Background: the front guide of an actuator's sliding rod, behind the rod's wiper and felt.

What it has to meet:
- Rod: chromed, 19.95 mm, up to 200 mm/s, 100 mm stroke, 5 million double strokes.
- Side load: 106 N with the rod fully out.
- Housing: an aluminium bore of 24 mm, 10.5 mm deep, open to the rear.
- The rear end stands 1.5 mm out of the housing, as a spigot for a rubber ring of 23.4 mm bore.
- Grease arrives through one hole in the housing, 4 mm from the front end, and must reach the rod whichever way the bush is turned.
- At assembly the rod enters from the rear.

A slow, greased rod with a small side load suits phosphor bronze, turned from tube in one chucking. The housing and the spigot fix the length at 12 mm. Leaving out the grease groove and the bore's two chamfers, 8.2 mm of it carries the load: 106 / (20 × 8.2) = 0.65 MPa, which is light for bronze.

The outside is 24.06, so it presses into the 24 bore and needs no other fastening. Pressing closes the inside, so I turn that to 20.04 and expect 20.00 when fitted.

A 3 mm groove runs round the outside, 4 mm from the front, under the grease hole. Two 2 mm cross holes lead from it to a matching groove round the rod, so the bush can go in at any angle. The grooves leave 1.2 mm of wall between them. The larger chamfers, 0.5 mm, are where things enter: outside at the front for the press, inside at the rear for the rod.

CAD program (OpenSCAD, mm):

```openscad
/* Bush. */

$fn = 96;

EDGE = 0.3;
LEAD_IN = 0.5;
ROD_GREASE_X = 19;
ROD_D = 20;
ROD_COVER_X = 4;
ROD_COVER_L = 21.5;
BUSH_D = 24;
BUSH_L = 12;
BUSH_PRESS = 0.06;
BUSH_BORE = ROD_D + 0.04;  // closes to 20 as the bush is pressed in
BUMPER_SPIGOT_L = 1.5;  // the bush's rear end, over which the rubber ring is stretched
BUSH_AT = ROD_COVER_L + BUMPER_SPIGOT_L - BUSH_L;
BUSH_GROOVE_AT = ROD_GREASE_X - ROD_COVER_X - BUSH_AT;  // under the grease hole
BUSH_GROOVE_W = 3;
BUSH_GROOVE_DEPTH = 0.4;
BUSH_HOLE_D = 2;

eps = 0.1;

outside = BUSH_D + BUSH_PRESS;
groove = BUSH_GROOVE_AT - BUSH_GROOVE_W / 2;

// Half section of the plain bush, with its chamfers.
module wall() {
    ri = BUSH_BORE / 2;
    ro = outside / 2;
    polygon([
        [ri + EDGE, 0],
        [ro - LEAD_IN, 0],
        [ro, LEAD_IN],
        [ro, BUSH_L - EDGE],
        [ro - EDGE, BUSH_L],
        [ri + LEAD_IN, BUSH_L],
        [ri, BUSH_L - LEAD_IN],
        [ri, EDGE]
    ]);
}

module bush() {
    difference() {
        // grease runs round outside, through two holes, and round the rod
        rotate_extrude()
            difference() {
                wall();
                translate([BUSH_D / 2 - BUSH_GROOVE_DEPTH, groove])
                    square([BUSH_GROOVE_DEPTH + BUSH_PRESS + eps, BUSH_GROOVE_W]);
                translate([ROD_D / 2 - eps, groove])
                    square([BUSH_GROOVE_DEPTH + eps, BUSH_GROOVE_W]);
            }
        translate([0, 0, BUSH_GROOVE_AT])
            rotate([90, 0, 0])
                cylinder(d = BUSH_HOLE_D, h = outside + 2 * eps, center = true);
    }
}

bush();
```
